- Holds an upright 6 kg monitor inside the display case of a service robot.
- Datum: the case's centre, on the outside of its back sheet; x across, y up, z toward the viewer.
- Back sheet: inner face at z 1.5, solid for x ±70, with large openings beyond.
- Two cross ribs, fixed to the mast: their facing sides lie at y −277 and y 203.
- Monitor: VESA 100, four M4 threads at (±50, ±50), their bosses' faces at z 21.5. Its screws go in from behind, through holes in the back sheet.
- Leads enter through a 36 mm grommet in the back sheet at (0, −215).
- Load: the monitor's weight, and a 50 N push on its side edge, 189 from the centre.
- Indoors; 20 a year.

The push on the edge matters more than the weight: it twists the mount by 50 x 189 = 9,450 N mm. A flat sheet resists twist poorly and a closed box well. So this is a channel whose open side faces the back sheet, and the two are welded into a box.

It is 1.5 mm 5052, laser-cut and folded, 130 wide with legs 20 deep. That stays inside the solid 140 and brings its face to z 21.5. The stress is about 9,450 / (2 x 128.5 x 20 x 1.5) = 1.2 MPa.

The channel is 480 long, exactly from rib to rib, so that its ends can be welded to them and the load reaches the mast.

Four 4.5 holes take the monitor's screws; each carries about 9,450 / 100 / 2 = 47 N from the push. A 44 hole at y −215 lets the leads through, wider than the grommet behind it.

The model, in CadQuery:

```python
"""Screen stile."""

import cadquery as cq

CLEAR = {3: 3.4, 4: 4.5, 5: 5.5, 6: 6.6, 8: 9}  # clearance holes, ISO 273 medium
SHEET, BEND_R = 1.5, 2  # covers and cases
VESA = 100
MAST_RAIL_Z = (780, 1300)
RIB = (40, 25)
STILE = (130, 20)
STILE_WAY = 44
VESA_Z = SHEET + STILE[1]

CASE_WAY_Y = -215  # the leads enter here, below the display's back box
case = dict(z=1077, vesa=100)

low, top = [z - case["z"] for z in MAST_RAIL_Z]
start, end = low + RIB[0] / 2, top - RIB[0] / 2

base = cq.Workplane("XY", origin=(0, start, SHEET))
inside = (
    base.box(STILE[0] - 2 * SHEET, end - start, STILE[1] - SHEET, centered=(True, False, False))
    .edges("|Y and >Z")
    .fillet(BEND_R)
)
channel = (
    base.box(STILE[0], end - start, STILE[1], centered=(True, False, False))
    .edges("|Y and >Z")
    .fillet(BEND_R + SHEET)
    .cut(inside)
)

web = cq.Workplane("XY", origin=(0, 0, VESA_Z))
result = (
    channel.copyWorkplane(web)
    .rect(VESA, case["vesa"], forConstruction=True)
    .vertices()
    .circle(CLEAR[4] / 2)
    .cutBlind(-SHEET)  # VESA 100 x 100
    .copyWorkplane(web)
    .pushPoints([(0, CASE_WAY_Y)])
    .circle(STILE_WAY / 2)
    .cutBlind(-SHEET)
)
```
